A 12 mm upright rod at the back of a delivery cart must be held steady near its foot, and this part ties it to a bracket on the cart's rear wall. Datum: the rod's axis and the top of the bracket's flange. The wall's outer face is 7 mm behind the axis; the rod stands inside it, in a 20 mm wide notch of a lid whose top is 5 mm below the flange. The flange is 32 mm wide and 2.3 mm thick, with holes for 2.9 x 13 mm tapping screws from below, 11 mm either side of centre and 20 mm behind the axis. An M4 screw draws the rod backward, 9.5 mm above the flange. A 10 N knock on the rod's top puts about 7 N here. Ten a year, wiped with disinfectant.

Loads are a few newtons and only ten are needed, so it is printed in PETG. Printed upright, the cradle is a smooth vertical wall.

The body is 40 mm wide, 16 mm deep and 19 mm high, and begins 8 mm behind the axis, 1 mm clear of the wall. From it a 16 mm wide nose reaches forward over the lid's notch to the rod. The nose ends in a hollow of 6 mm radius that stops 2 mm behind the axis. It therefore wraps less than half the rod, which can be set in from the front and is then pulled home by the M4 screw. That screw has a 4.5 mm through hole at mid-height.

Two 2.3 mm pilot holes, 14 mm deep, take the tapping screws. These reach 10.7 mm past the flange, so they do not bottom, and 5 mm of plastic closes the holes above.

The model, in build123d:

```python
"""Mast block. About the mast's axis; its nose reaches over the lid's notch and cradles the mast."""

from build123d import *

body_d = 250
body_front = -71
body_back = body_front + body_d
hole = {3: 3.4, 4: 4.5, 5: 5.5, 6: 6.6, 8: 9}  # clearance holes
tapping_pilot = 2.3
mast_d = 12
mast_y = body_back - 1 - mast_d / 2
block_w = 40
block_h = 19
block_d = 16
block_nose_w = 16
block_y = body_back + 1
bracket_bolt_x = 11
block_screw_y = body_back + 13
sides = (-1, 1)
low = (Align.CENTER, Align.CENTER, Align.MIN)


def box_corners(w, y0, y1, r=0):
    return [(w / 2, y0, r), (w / 2, y1, r), (-w / 2, y1, r), (-w / 2, y0, r)]


def outline(points):
    """A sketch through corners (x, y, radius)."""
    with BuildSketch() as plan:
        Polygon(*[p[:2] for p in points], align=None)
        for x, y, r in points:
            if r:
                fillet(plan.vertices().sort_by_distance((x, y, 0))[0], r)
    return plan.sketch


def drill(at, along, d, deep):
    """Takes a hole out of the part being built."""
    with Locations(Plane(at, z_dir=along)):
        Cylinder(d / 2, deep, align=low, mode=Mode.SUBTRACT)


front = block_y - mast_y
with BuildPart() as part:
    with BuildSketch():
        add(outline(box_corners(block_w, front, front + block_d, 2)))
        add(outline(box_corners(block_nose_w, 2, front + 1)))
        Circle(mast_d / 2, mode=Mode.SUBTRACT)
    extrude(amount=block_h)
    drill((0, 0, block_h / 2), (0, 1, 0), hole[4], front + block_d)
    for s in sides:
        drill((s * bracket_bolt_x, block_screw_y - mast_y, 0), (0, 0, 1), tapping_pilot, 14)

result = part.part
```
